I need a removable plate for the right flank of a low rack-carrying vehicle. A drive wheel comes out through an opening there, and the plate ties the two side walls together across it.

Datum is the floor under the opening's middle. The opening is 244 mm long and runs from 33 to 172 mm high. Strips behind its ends have M5 threads 113 either side of the middle, at heights 50 and 154. The strips' faces lie 5 mm inside the walls' outer faces. A thin body panel hangs 1.5 mm outside the walls, so nothing may stand proud. Screw heads on the turning wheel come within 8 mm of the walls' outer faces.

The frame's shear at mid-length puts about 0.75 kN, up or down, between the two walls. It's used indoors on damp floors. 300 a year.

The strips lie 5 mm back, so a 5 mm plate ends flush with the walls and stays clear of the wheel's screws. It is laser cut from S355 and powder coated. At 243 × 138 it has 0.5 mm of play all round, so it drops in after welding. Countersunk M5 holes keep the heads flush.

Two windows of 90 × 100 take out 0.7 kg and leave a frame with a 16 mm bar in the middle. Half the shear bends the lower rail, 18.5 high, over half a window: 375 N × 45 mm / 285 mm³ = 59 MPa. The middle bar is the weakest, as it takes the bending of the rails on both sides. The windows' middles are 106 apart and the rails' 119, so 750 N × 106 / 119 = 668 N pushes sideways on each end of the bar: 668 N × 50 mm / 213 mm³ = 157 MPa, under half the yield of 355 MPa. The windows' corners have a radius of 10 to spread the stress where rail and bar meet.

CAD program (CadQuery, mm):

```python
"""Bay plate. Ties the two walls of a side together, and backs the body panel.
Drawn lying flat: x runs along the vehicle from the opening's middle, y is the height above the floor, and the outer face is up, at z = 5."""

import cadquery as cq

CLEARANCE = 25
FLOOR_T = 8
WALL_T = 5
WELD_PLAY = 0.5
WINDOW_R = 10
BAY_HALF = 122
BAY_SCREW_Y = 113
BAY_SCREW_Z = (50, 154)
BAY_WINDOWS = [((y, 102), (90, 100)) for y in (-53, 53)]  # middle and size
DECK_Z = 172
CLEAR = {3: 3.4, 4: 4.5, 5: 5.5, 6: 6.6, 8: 9}  # clearance holes
SINK = 2.24  # countersinks for ISO 10642, in screw diameters
SIDES = (1, -1)
FLOOR_TOP = CLEARANCE + FLOOR_T
BAY_SCREWS = [(s * BAY_SCREW_Y, z) for s in SIDES for z in BAY_SCREW_Z]


def rounded_plate(middle, size, radius):
    return (
        cq.Workplane("XY")
        .center(*middle)
        .rect(*size)
        .extrude(WALL_T)
        .edges("|Z")
        .fillet(radius)
    )


plate = rounded_plate(
    (0, (FLOOR_TOP + DECK_Z) / 2),
    (2 * (BAY_HALF - WELD_PLAY), DECK_Z - FLOOR_TOP - 2 * WELD_PLAY),
    3,
)
for middle, size in BAY_WINDOWS:
    plate = plate.cut(rounded_plate(middle, size, WINDOW_R))

result = (
    plate.faces(">Z")
    .workplane(origin=(0, 0, WALL_T))
    .pushPoints(BAY_SCREWS)
    .cskHole(CLEAR[5], SINK * 5, 90)
)
```
